On our cable drum a sprung bar presses on the wound cable so that turns cannot jump off. Two arms carry the bar and swing it about a fixed frame tube. Design the arm; we need 80 a year.

The frame tube is 25 mm in diameter and the bar is a solid 20 mm one, parallel to it at 135.3 mm between axes. The drum's axis is 274 mm from the bar's axis and 319.5 mm from the tube's. The wound cable's surface is at 264 mm radius, so it touches the bar, and nothing else may touch it. The arm swings 15 degrees away from the drum.

Bar and arms must move as one piece. Allow 100 N on the bar when a loose turn lifts it, shared by both arms. Expect rain and mud.

The tight spot is at the bar. The arm runs almost along the cable's surface there, and that surface is only 10 mm from the bar's axis. A closed eye round a 20 mm bar would reach into the cable.

So the arm narrows to about 15 mm and ends in an open saddle of 20.1 mm diameter, which embraces nearly 100 degrees of the bar and is welded to it. Its corner stays 3 mm off the cable.

At the other end a 25.4 mm hole turns on the tube, inside a round end of 18 mm radius. The outline is a straight taper between the two ends. The arm swings freely, so it normally bends little. Even if the pivot jams, 50 N at 135 mm gives 6.8 N m and about 12 MPa beside the tube's hole in 4 mm sheet.

Stainless 304, laser-cut and tumbled, welds to the bar and needs no paint that the pivot would rub off.

The part in OpenSCAD (millimetres):

```openscad
// Retainer arm.

$fn = 96;

DRUM_Z = 350;
TUBE_D = 25;
TOP_TUBE = [110, 650];
ROD_D = 10;
ROD_R = 237;
CABLE_D = 22;
COIL_R = ROD_R + ROD_D / 2 + CABLE_D / 2;
BAR_D = 20;
BAR_ANGLE = 45;
ARM_T = 4;
BAR_AT = [0, DRUM_Z] + (COIL_R + CABLE_D / 2 + BAR_D / 2) * [cos(BAR_ANGLE), sin(BAR_ANGLE)];
ARM_L = norm(BAR_AT - TOP_TUBE);
eps = 0.01;

// The face inside a belt round circles [x, y, r].
module belt(circles) {
    hull()
        for (c = circles)
            translate([c[0], c[1]])
                circle(r = c[2]);
}

difference() {
    linear_extrude(ARM_T)
        belt([[0, 0, 18], [ARM_L, 0, 7]]);
    translate([0, 0, -eps])
        cylinder(d = TUBE_D + 0.4, h = ARM_T + 2 * eps);
    translate([ARM_L, 0, -eps])
        cylinder(d = BAR_D + 0.1, h = ARM_T + 2 * eps);
}
```
